- Carries the electronics halfway up a robot cart's cabinet. Datum: the cabinet's middle; x across, y along.
- Rests on four rails 40 mm wide, with middles at x = ±258 and y = ±342. M6 nuts wait in the side rails at y = ±180.
- Corner posts fill the corners beyond x = 206, y = 290. Panels stand at x = ±284 and y = ±368.
- Four boxes, 5.7 kg together, are each held by two M5 screws from above: (−194, −150) and (74, −150); (−199, 100) and (−21, 100); (21, 100) and (199, 100); (36, 225) and (184, 225).
- A bought cable entry needs a cut-out from x = −40 to 160 and y = −20 to 30, corner radius 12.
- Dry; shaken by driving. 40 a year.

With rails under all four edges, a flat sheet is enough and needs no folds. It is laser-cut from 2 mm galvanised steel, which needs no paint inside a dry cabinet.

- **Stiffness.** Boxes and sheet weigh about 110 N. Spread over the free 476 x 644 mm, that bends the sheet by about 1 mm, leaving the cut-out out of account.
- **Outline, 540 x 708 mm.** It overlaps the rails by 32 mm and stays 14 mm clear of the panels.
- **Corners.** Notches with 8 mm radii pass the posts, 4 mm clear along the cabinet and 36 mm across it.
- **Fixing.** Four 6.6 mm holes meet the nuts in the side rails.
- **Boxes.** An M5 thread in 2 mm sheet would have only 2.5 turns, and a loose nut is awkward to hold from below. The eight holes are therefore 6.4 mm, for pressed-in clinch nuts.

The model, in build123d:

```python
"""Shelf."""

from types import SimpleNamespace as Sizes
from build123d import *

WIDTH, LENGTH, CORNER, DECK_Z, DECK_T, FLOOR_T = 572, 740, 80, 970, 8, 8
BASE_H = 312
POST_X0, POST_Y0 = WIDTH / 2 - CORNER, LENGTH / 2 - CORNER  # centres of the corner posts' arcs
POST_Z = (BASE_H + FLOOR_T, DECK_Z - DECK_T)
PANEL_T = 2
FIN_T = 6
PROFILE = 40
RAIL_R = CORNER - PANEL_T - FIN_T - PROFILE / 2  # from a post's centre to the middle of the rails
SHELF_Z = 600
SHELF_T = 2
SHELF_SCREWS = [(s * (POST_X0 + RAIL_R), y) for s in (-1, 1) for y in (-180, 180)]
CHASSIS_Z = 128
CHASSIS_T = 8
CHASSIS_TOP = CHASSIS_Z + CHASSIS_T
UNITS = {
    "Wheel drive": Sizes(at=(0, -135), size=(150, 100, 45), z=CHASSIS_TOP, fins=True),
    "Navigation computer": Sizes(at=(0, -275), size=(150, 120, 55), z=CHASSIS_TOP, fins=True),
    "Main contactors": Sizes(at=(0, -10), size=(140, 70, 70), z=CHASSIS_TOP, fins=False),
    "Arm controller": Sizes(at=(0, -190), size=(420, 168, 150), z=POST_Z[0], fins=False),
    "Vision computer": Sizes(at=(-60, -150), size=(250, 220, 90), z=SHELF_Z + SHELF_T, fins=True),
    "Safety controller": Sizes(at=(-110, 100), size=(160, 100, 110), z=SHELF_Z + SHELF_T, fins=False),
    "Converter": Sizes(at=(110, 100), size=(160, 98, 38), z=SHELF_Z + SHELF_T, fins=True),
    "Router": Sizes(at=(110, 225), size=(130, 90, 40), z=SHELF_Z + SHELF_T, fins=False),
}
UNIT_LUG = 9
CLEAR = {2: 2.4, 2.5: 2.9, 3: 3.4, 4: 4.5, 5: 5.5, 6: 6.6, 8: 9, 10: 11}
CUT = Mode.SUBTRACT


def level(points, z):
    return [Pos(x, y, z) for x, y in points]


def corners(x, y):
    return [(x, y), (-x, y), (-x, -y), (x, -y)]


def outline(points):
    """A face from its corners; a third number is that corner's radius or, if negative, its chamfer."""
    with BuildSketch() as sketch:
        Polygon(*[p[:2] for p in points], align=None)
        for x, y, size in [p for p in points if len(p) > 2]:
            corner = sketch.vertices().sort_by_distance((x, y, 0))[0]
            fillet(corner, size) if size > 0 else chamfer(corner, -size)
    return sketch.sketch


def turned(profile, mode=Mode.ADD, at=Pos()):
    """Revolves an outline of (diameter, z) corners about the z of at."""
    plane = Plane(at)
    revolve(at * (Plane.XZ * outline([(d / 2, *rest) for d, *rest in profile])), Axis(plane.origin, plane.z_dir), mode=mode)


def prism(face, z0, z1, mode=Mode.ADD, at=Pos()):
    """Extrudes a face, or an outline's corners, between two levels of at."""
    face = outline(face) if isinstance(face, list) else face
    extrude(at * Pos(0, 0, z0) * face, z1 - z0, dir=Plane(at).z_dir, mode=mode)


def block(xs, ys, zs, mode=Mode.ADD, at=(Pos(),), r=0):
    (x0, x1), (y0, y1) = sorted(xs), sorted(ys)
    face = outline([(x, y, r) if r else (x, y) for x, y in ((x0, y0), (x1, y0), (x1, y1), (x0, y1))])
    for place in at:
        prism(face, *sorted(zs), mode, place)


def both(size):
    return -size / 2, size / 2


def bored(places, profile):
    """One hole at each place: profile is (diameter, depth) from the mouth down to the axis."""
    with BuildPart() as tool:
        turned([(0, -profile[0][1]), *[(d, -depth) for d, depth in profile]])
    with Locations(*places):
        add(tool.part, mode=CUT)


def holes(places, d, depth):
    bored(places, [(d, -0.5), (d, depth), (0, depth)])


def unit_screws(name):
    unit = UNITS[name]
    return [(unit.at[0] + s * (unit.size[0] / 2 + UNIT_LUG), unit.at[1]) for s in (-1, 1)]


def unit_holes(z):
    return [spot for name, unit in UNITS.items() if unit.z == z for spot in unit_screws(name)]


SHELF_SLOT, SLOT_R = ((-40, 160), (-20, 30)), 12

x, y, clear = POST_X0 + RAIL_R + 12, POST_Y0 + RAIL_R + 12, 4
with BuildPart() as shelf:
    block(both(2 * x), both(2 * y), (0, SHELF_T))
    for sx, sy in corners(1, 1):  # round the posts
        block((sx * (POST_X0 - 36), sx * WIDTH), (sy * (POST_Y0 - clear), sy * LENGTH), (0, SHELF_T), CUT, r=8)
    block(*SHELF_SLOT, (0, SHELF_T), CUT, r=SLOT_R)
    holes(level(SHELF_SCREWS, SHELF_T), CLEAR[6], SHELF_T)
    holes(level(unit_holes(SHELF_Z + SHELF_T), SHELF_T), 6.4, SHELF_T)

result = shelf.part
```
